- Closes one long side of a rover's electronics box against gravel and fingers.
- It lies on a welded steel frame, 753.5 mm long and 240 mm high outside, of 20 mm square tube: a rail along top and bottom, a post at each end and one centred 620.5 mm from the rear.
- The frame's tubes have 1 mm walls and can be drilled to suit the wall.
- Angle strips will later cover both upright edges and be fixed through the wall into the end posts.
- Left and right sides should use the same part.
- It carries no load but knocks. People handle its edges.
- Two needed for each rover, one rover a year.

I keep this a flat sheet, because the frame already gives the stiffness. At 1.5 mm, 5052 aluminium weighs 0.73 kg; steel of that thickness would weigh 2.1 kg.

The outline equals the frame's, 753.5 x 240 mm. Seven 4.9 mm rivet holes at 108 mm pitch run along each rail's middle, 10 mm from the edge. Three 3.3 mm holes at 65 mm pitch follow each end post, for the rivets that also hold the angles. The pattern is symmetrical both ways, so one drawing serves left and right.

Laser cutting makes outline and holes together, and the sheet then serves as the template for drilling the frame. It leaves sharp edges all round, without the 0.3 mm chamfer that hands need. So the outline is broken by that much on both faces after cutting, before the wall is powder coated.

The part in CadQuery (millimetres):

```python
"""Side wall, drawn lying flat: the origin is the middle of one face, x runs along the rover and y up the wall."""

import cadquery as cq


def row(count, pitch, centre=0):
    return [centre + (k - (count - 1) / 2) * pitch for k in range(count)]


SHEET = 1.5
EDGE_BREAK = 0.3  # for the hands that hold the wall
SMALL_RIVET_HOLE = 3.3
BIG_RIVET_HOLE = 4.9
DECK_Z = 434
BOX_REAR_X = -830.5
BOX_FRONT_X = -77
BOX_TOP_Z = 674
BOX = 20
BOX_LENGTH = BOX_FRONT_X - BOX_REAR_X
WALL_HEIGHT = BOX_TOP_Z - DECK_Z
WALL_RIVETS, CORNER_RIVETS, WALL_ROWS = row(7, 108), row(3, 65), row(2, WALL_HEIGHT - BOX)

length = BOX_LENGTH

result = (
    cq.Workplane("XY")
    .rect(length, WALL_HEIGHT)
    .pushPoints([(x, z) for x in WALL_RIVETS for z in WALL_ROWS])
    .circle(BIG_RIVET_HOLE / 2)
    .pushPoints([(x, z) for x in row(2, length - BOX) for z in CORNER_RIVETS])
    .circle(SMALL_RIVET_HOLE / 2)
    .extrude(SHEET)
    .edges("|X or |Y")
    .chamfer(EDGE_BREAK)  # the outline, on both faces
)
```
